A power board carrying up to 400 V lies over the earthed floor of a metal heat sink. Design the insulation between them. Positions are from the shaft axis, seen from the rear, y up.

The board is 59 mm wide, from y = −37 to 90, and its back lies 3.8 mm above the floor. Pin tails stand 1.6 mm out of it. Our rule is 3 mm of air, or a solid insulator.

The floor is flat over 61.2 mm of width, from y = −38.6 to 91.3. Out of it rise two pedestals, 53 × 29 about (0, 61) and 13 × 22 about (20, −8), with corner radii of 2.5 and root fillets of 0.8. They carry their own insulating pads, which overlap them by 3 mm. Six round bosses, 7.6 mm at the foot, stand at x = ±23.6 and y = −32.5, 11 and 84.

The floor reaches 75 °C. Nothing may come loose under vibration. 6,000 needed yearly.

Under the pin tails only 3.8 − 1.6 = 2.2 mm of air is left, short of the 3 mm rule, so a solid film has to cover the floor. PET, 0.5 thick, stands the 75 °C and leaves 1.7 mm free below the tails. It is self-adhesive, so it can't wander, and is cut on a steel-rule die.

The sheet measures 61.2 × 129.2, which is 1.1 beyond the board on every side and as wide as the flat floor allows.

Both pedestals pass through openings 0.8 larger all round. The film then lies flat beside the root fillets and doesn't climb them; the pads above overlap the gap. Round holes pass the six bosses, whose tops must stay bare for the board to sit on. A steel-rule die places a hole to about 0.25: holes of 7.8, only 0.1 clear of each boss's foot all round, could catch on the bosses and keep the film from lying flat. So the holes are 8.6, which leaves 0.5 all round. The bosses are bare metal anyway, so this costs no insulation.

The part in CadQuery (millimetres):

```python
"""Liner."""

import cadquery as cq

ROOT_FILLET = 0.8
SINK_R = 2.5
FIN_PITCH = 9.45
BOARD_BOSS_D = 7
PEDESTAL_W = 53
PEDESTAL_H = 29
PEDESTAL_AT = 61
BRAKE_W, BRAKE_H, BRAKE_AT = 13, 22, (20, -8)  # a second pedestal lies behind the braking resistors
LINER_T = 0.5
BOARD_R = 2
POWER_W, POWER_FROM, POWER_TO = 59, -37, 90
BOARD_SCREW_X, STANDOFF_ROWS, POWER_SCREW_ROW = 2.5 * FIN_PITCH, (-32.5, 11), 84


def both_sides(x, y):
    return [(-x, y), (x, y)]


PEDESTALS = [((0, PEDESTAL_AT), PEDESTAL_W, PEDESTAL_H), (BRAKE_AT, BRAKE_W, BRAKE_H)]
STANDOFFS = [at for row in STANDOFF_ROWS for at in both_sides(BOARD_SCREW_X, row)]
POWER_SCREWS = both_sides(BOARD_SCREW_X, POWER_SCREW_ROW)


def rounded_plate(at, wide, high, radius):
    return (
        cq.Workplane("XY")
        .box(wide, high, LINER_T, centered=(True, True, False))
        .edges("|Z")
        .fillet(radius)
        .translate((at[0], at[1], 0))
    )


def pedestal_plate(at, wide, high, grow=0):
    return rounded_plate(at, wide + 2 * grow, high + 2 * grow, SINK_R + grow)


piece = rounded_plate(
    (0, (POWER_FROM + POWER_TO) / 2), POWER_W + 2.2, POWER_TO - POWER_FROM + 2.2, BOARD_R
)
for pedestal in PEDESTALS:
    piece = piece.cut(pedestal_plate(*pedestal, ROOT_FILLET))

result = (
    piece.faces(">Z")
    .workplane(origin=(0, 0, 0))
    .pushPoints(STANDOFFS + POWER_SCREWS)
    .hole(BOARD_BOSS_D + 2 * 0.8)  # 0.5 clear of the bosses' wider feet; the die places holes to 0.25
)
```
